This frame carries a projector lift under a slab, on M8 studs at (±208, ±143) mm from the centre of its top face, and must pass a 480 mm square opening; 1,000 a year. Scissor stacks hang on 8 mm pins 13 mm below that face: one at x = 0, others running between x = ±125 and ±182, with pin heads from 167.4 mm out. Below it hang, with a pull of 160 N on each long side, a drive housing (M5 at ±82, ±123), a motor bracket (M5 at x 23.6 and 43.6, y 16 and 44, adjustable 1 mm each way), a circuit board (four standoffs round -90, -10), a power supply (M3 at 88, -30 and 90) and a limit switch (M4 at 85.6, -98.2 and -72.8). Another switch stands on top, with its 12 mm bush at -10, 146. A steel channel, 44 mm wide and 296 mm long, lies on top too, along y and centred at x = 33.6: the motor bracket's screws pass through it, and it takes the gears' force out towards the rails. M16 glands sit at (-95, -87) and, on the right end, at y = -99, 25 mm down. Leads leave that end at y = ±72. It is indoors, dry, and must be earthed.

One sheet has to be roof, rails and hanger. I use 2 mm S235, laser cut, bent and powder coated, with earth points masked. The long sides fold down 25 mm as rails at y = ±167, inside the pin heads. Their slots are 8.4 mm wide, so the coat leaves the 8 mm pins free. The end flanges fold at x = ±204, and the corners run on flat to x = ±222 as ears for the studs.

With 160 N midway between studs 416 mm apart, a rail sees 160 x 416/4 = 16.6 N m. Its section modulus is about 200 mm³, so that is 83 MPa: 2 mm is enough.

The bracket's holes are slots 7.5 mm long, which give its 1 mm of adjustment each way. The right-hand gland is centred on the flange's lower edge, so a 28 mm round eyelet is added there to surround its hole. Pairs of 9 mm holes take cable ties.

The part in CadQuery (millimetres):

```python
"""Top frame."""

import cadquery as cq

SHEET = 2
PLATE = 4
CLEAR = {3: 3.4, 4: 4.5, 5: 5.5, 6: 6.6, 8: 9}  # clearance holes
SIDES = (-1, 1)
CORNERS = [(i, j) for i in SIDES for j in SIDES]
ROD_D = 10
PIN_D = 8
RUN_HOLE = 8.4
EYE_Y = 72
SPAN_MIN = 125  # the slider pins at the inner ends of their slots
PAN_X, PAN_Y, RAIL_H, PIVOT_H, SLOT_X = 222, 167, 25, 13, 182
END_X, END_Y = 204, 118
STUD_AT = (208, 143)
FRAME_TIE_Z, BOND_Y = -15, -40
HOUSE_Y = 138
ROOF_TAB_X = 82
TAB_Y = HOUSE_Y - 15
GLAND_HOLE = 16.5
MAINS_Y, EYELET_D = -99, 28  # the mains lead's gland, in an eyelet on the end flange's edge
CONTROL_AT = (-95, -87)  # the control lead leaves through the roof, clear of the scissors
STRAP_T = 0.8
STRAP_Y = 104
DRUM_D = 40
SPOOL_W = 36
COIL_R = DRUM_D / 2 + 10 * STRAP_T  # the drum with ten turns of strap on it
DRUM_X = -COIL_R - STRAP_T / 2
MODULE = 2
WHEEL_TEETH = 35
PINION_TEETH = 27
FACE = 10
WHEEL_Y = STRAP_Y - SPOOL_W / 2 - SHEET
MOTOR_X, MOTOR_Y = DRUM_X + MODULE * (WHEEL_TEETH + PINION_TEETH) / 2, WHEEL_Y - FACE - 2 * PLATE
CRADLE_HOLES = (22, 50)
MESH_SLOT = 7.5
BOARD_HOLES = (38, 92)
BOARD_AT = (-90, -10)
SUPPLY_AT = (88, 30)
SUPPLY_HOLES = 120
SWITCH_OFFSET = 10.5
SWITCH_HOLES = (25.4, 15)
BUSH = (12, 13)
PLUNGER = (8.3, 22.4)
UPPER_LIMIT_AT = (-10, 146)
LOWER_LIMIT_Y = -96
LIMIT_LEAD = (-85, 70)
LEAD_HOLE = 12
LOWER_LIMIT_X = SPAN_MIN - ROD_D / 2 - PLUNGER[1] + 3  # a rod of the scissors presses this limit switch in 3 at the lower end of the travel
LOOM_XS = (0, -56)
LOOM_Y = -66
FRAME_EARTH = (58, -75)
TIE_PITCH = 15
TIE_HOLE = 9
BRACKET_HOLES = 20


def channel(width, height, length):
    """A U of 2 mm sheet along x, by its outside sizes."""
    outer = (
        cq.Workplane("XY")
        .box(length, width, height, centered=(True, True, False))
        .edges("|X and <Z")
        .fillet(2 * SHEET)
    )
    inner = (
        cq.Workplane("XY", origin=(0, 0, SHEET))
        .box(length, width - 2 * SHEET, height - SHEET, centered=(True, True, False))
        .edges("|X and <Z")
        .fillet(SHEET)
    )
    return outer.cut(inner)


def pierce(points, d, depth, plane="XY"):
    """Cylinders that make holes."""
    return cq.Workplane(plane).pushPoints(points).circle(d / 2).extrude(depth)


def make_pan():
    """The folded sheet, upside down: two slotted rails, two end flanges and four ears."""
    rails = channel(2 * PAN_Y, RAIL_H, 2 * PAN_X)
    notches = (
        cq.Workplane("XY")
        .pushPoints([(i * PAN_X, 0) for i in SIDES])
        .rect(2 * (PAN_X - END_X + 3 * SHEET), 2 * (END_Y + SHEET))
        .extrude(SHEET)
        .edges("|Z")
        .fillet(0.9)
    )
    ends = channel(2 * END_X, RAIL_H, 2 * END_Y).rotate((0, 0, 0), (0, 0, 1), 90)
    pivots = cq.Workplane("XZ").center(0, PIVOT_H).circle(RUN_HOLE / 2).extrude(PAN_Y, both=True)
    slots = (
        cq.Workplane("XZ")
        .pushPoints([(i * (SPAN_MIN + SLOT_X) / 2, PIVOT_H) for i in SIDES])
        .slot2D(SLOT_X - SPAN_MIN + PIN_D, RUN_HOLE)
        .extrude(PAN_Y, both=True)
    )
    return rails.cut(notches).union(ends).cut(pivots).cut(slots)


ROOF_SCREWS = [(i * ROOF_TAB_X, j * TAB_Y) for i, j in CORNERS]
BOARD_SCREWS = [(BOARD_AT[0] + i * BOARD_HOLES[0] / 2, BOARD_AT[1] + j * BOARD_HOLES[1] / 2) for i, j in CORNERS]
STUDS = [(i * STUD_AT[0], j * STUD_AT[1]) for i, j in CORNERS]
CRADLE_SCREWS = [(i * BRACKET_HOLES / 2, MOTOR_Y - y) for i in SIDES for y in CRADLE_HOLES]  # x from the motor's axis
SUPPLY_SCREWS = [(SUPPLY_AT[0], SUPPLY_AT[1] + j * SUPPLY_HOLES / 2) for j in SIDES]
LOOM_HOLES = [(x, LOOM_Y + j * TIE_PITCH / 2) for x in LOOM_XS for j in SIDES]
SWITCH_SCREWS = [(LOWER_LIMIT_X - SWITCH_HOLES[1], LOWER_LIMIT_Y + SWITCH_OFFSET + j * SWITCH_HOLES[0] / 2) for j in SIDES]

frame = make_pan().rotate((0, 0, 0), (1, 0, 0), 180)
eyelet = [(MAINS_Y, -RAIL_H)]
frame = frame.union(pierce(eyelet, EYELET_D, -SHEET, "YZ").translate((END_X, 0, 0)))
for points, d in [(STUDS, CLEAR[8]), (ROOF_SCREWS, CLEAR[5]), (BOARD_SCREWS, 4.2), ([FRAME_EARTH], 4), (SUPPLY_SCREWS, CLEAR[3]),
                  (SWITCH_SCREWS, CLEAR[4]), ([UPPER_LIMIT_AT], BUSH[0] + 0.5), ([LIMIT_LEAD], LEAD_HOLE), ([CONTROL_AT], GLAND_HOLE), (LOOM_HOLES, TIE_HOLE)]:
    frame = frame.cut(pierce(points, d, -SHEET))
# the gears' backlash is set in these slots
frame = frame.cut(
    cq.Workplane("XY")
    .pushPoints([(MOTOR_X + x, y) for x, y in CRADLE_SCREWS])
    .slot2D(MESH_SLOT, CLEAR[5])
    .extrude(-SHEET)
)
ties = [(j * EYE_Y + i * TIE_PITCH / 2, FRAME_TIE_Z) for i, j in CORNERS]
for points, d in (ties, TIE_HOLE), ([(BOND_Y, FRAME_TIE_Z)], 4), (eyelet, GLAND_HOLE):
    frame = frame.cut(pierce(points, d, END_X, "YZ"))

result = frame
```
